This piece hangs a small pneumatic gripper and a pressing nest from a quick-change holder. Datum: the holder's lower face, on its axis.

- Holder: 25 mm bore, 20 mm deep. A hand knob's 90° cone point enters from the side, 9 mm above the datum, at -45°. It must lock the head and pull it up. A 4.1 mm hole for a locating pin, 8 mm deep, lies at 20 mm radius opposite the knob.
- Gripper: its mounting face is 24 mm below the datum, with M5 threads at x ±19, 10 mm deep.
- Nest: four 7 mm pillars at (±27, ±21), each with an M4 screw from above. Their ends stand 1.5 mm above the gripper's face.
- Air tubes pass 40 mm from the axis.

The nest pushes up with 483 N; the gripper must not feel it. Operators change heads by hand beside hot tooling. 24 a year.

The shape is a turned one: a spigot, a neck and a disc, in 6061-T6, black anodised, with the holes drilled afterwards.

The spigot is 24.96 mm across and 17 mm long, with a lead-in. Its cone seat lies 8.5 mm above the shoulder, half a millimetre below the knob's axis. The knob's point therefore bears on the upper flank and draws the head up. A 4 mm reamed hole, 7 mm deep, takes the locating pin.

The disc is 79 mm across, which clears the tubes by 0.5 mm, and 10 mm thick. Each pillar brings 121 N about 8 mm outside the 52 mm neck, which is a light load for that thickness. The pillars stand in 7.1 mm sockets, 1.5 mm deep, so the M4 screws do not have to locate them.

The neck leaves the M4 heads free and still holds the two M5 counterbores with 2 mm of wall. These heads sink 7 mm, below the holder's face.

CAD program (FreeCAD, mm):

```python
"""Gripper flange. z = 0 is the gripper's mounting face; the holder's lower face, the brief's datum, is at z = 24."""

import math
import FreeCAD as App
import Part
from FreeCAD import Vector

UP = Vector(0, 0, 1)
DOWN = Vector(0, 0, -1)
CLEARANCE = {3: 3.4, 4: 4.5, 5: 5.5, 6: 6.6, 8: 9, 10: 11}
COUNTERBORE = {3: 6.5, 4: 8, 5: 10, 6: 11, 8: 15, 10: 18}
LEAD_IN = 0.5
PILOT_PLAY = 0.04
KNOB_ANGLE = -45
SPIGOT_D, SPIGOT_H, KNOB_Z = 25, 17, 9
CONE_SEAT = 7
CONE_PILOT = 3
CONE_DEEP = 4.5
CONE_DRAW = 0.5
CLOCK_R, CLOCK_D = 20, 4
SOCKET_DEEP, SOCKET_PLAY = 1.5, 0.1  # the pillars stand in shallow sockets
FLANGE_D, FLANGE_T, FLANGE_NECK, FLANGE_H = 79, 10, 52, 24
PILLAR_D = 7
PILLARS = [(x, y) for x in (-27, 27) for y in (-21, 21)]
GRIP_SCREW_X = 19


def polar(r, angle, z=0):
    return Vector(r * math.cos(math.radians(angle)), r * math.sin(math.radians(angle)), z)


def drill(d, points, way, depth):
    return [Part.makeCylinder(d / 2, depth, p, way) for p in points]


def taper(d, points, way, depth):
    """A cut of 90 degrees that starts d across."""
    return [Part.makeCone(d / 2, d / 2 - depth, depth, p, way) for p in points]


def seat(d, points, way, depth):
    """A reamed or bored hole with its lead-in."""
    return drill(d, points, way, depth) + taper(d + 2 * LEAD_IN, points, way, LEAD_IN)


def counterbore(m, points, way, depth, sink=None):
    return drill(CLEARANCE[m], points, way, depth) + drill(COUNTERBORE[m], points, way, sink or m + 0.5)


def turned(profile):
    """A solid of revolution about z from its corners (diameter, z)."""
    points = [Vector(d / 2, 0, z) for d, z in profile]
    half = Part.Face(Part.makePolygon(points + points[:1]))
    return half.revolve(Vector(0, 0, 0), UP, 360)


def pilot(d, z, height):
    """The corners of a spigot that stands on z, with its play and lead-in."""
    d, lead = d - PILOT_PLAY, math.copysign(LEAD_IN, height)
    return [(d, z), (d, z + height - lead), (d - 2 * LEAD_IN, z + height)]


def head_spigot(z):
    """The spigot by which each head hangs in its holder."""
    return [*pilot(SPIGOT_D, z, SPIGOT_H), (0, z + SPIGOT_H)]


def knob_seat(z, angle):
    """The mouth and way of a seat for the knob's tip, in a spigot that stands on z."""
    return polar(SPIGOT_D / 2, angle, z + KNOB_Z - CONE_DRAW), polar(-1, angle)


def cone_seat(mouth, way):
    """It also keeps the head from turning."""
    return drill(CONE_PILOT, [mouth], way, CONE_DEEP) + taper(CONE_SEAT, [mouth], way, (CONE_SEAT - CONE_PILOT) / 2)


GRIPPER_SEAT = knob_seat(FLANGE_H, KNOB_ANGLE)

flange = turned([(0, 0), (FLANGE_D - 1, 0), (FLANGE_D, 0.5), (FLANGE_D, FLANGE_T - 0.5), (FLANGE_D - 1, FLANGE_T), (FLANGE_NECK, FLANGE_T), (FLANGE_NECK, FLANGE_H), *head_spigot(FLANGE_H)])
cuts = [
    *counterbore(5, [Vector(s * GRIP_SCREW_X, 0, FLANGE_H) for s in (-1, 1)], DOWN, FLANGE_H, 7),
    *drill(CLEARANCE[4], [Vector(x, y, 0) for x, y in PILLARS], UP, FLANGE_T),
    *seat(CLOCK_D, [polar(CLOCK_R, KNOB_ANGLE + 180, FLANGE_H)], DOWN, 7),
    *drill(PILLAR_D + SOCKET_PLAY, [Vector(x, y, 0) for x, y in PILLARS], UP, SOCKET_DEEP),
    *cone_seat(*GRIPPER_SEAT),
]
for tool in cuts:
    flange = flange.cut(tool)

result = flange
Part.show(result)
```
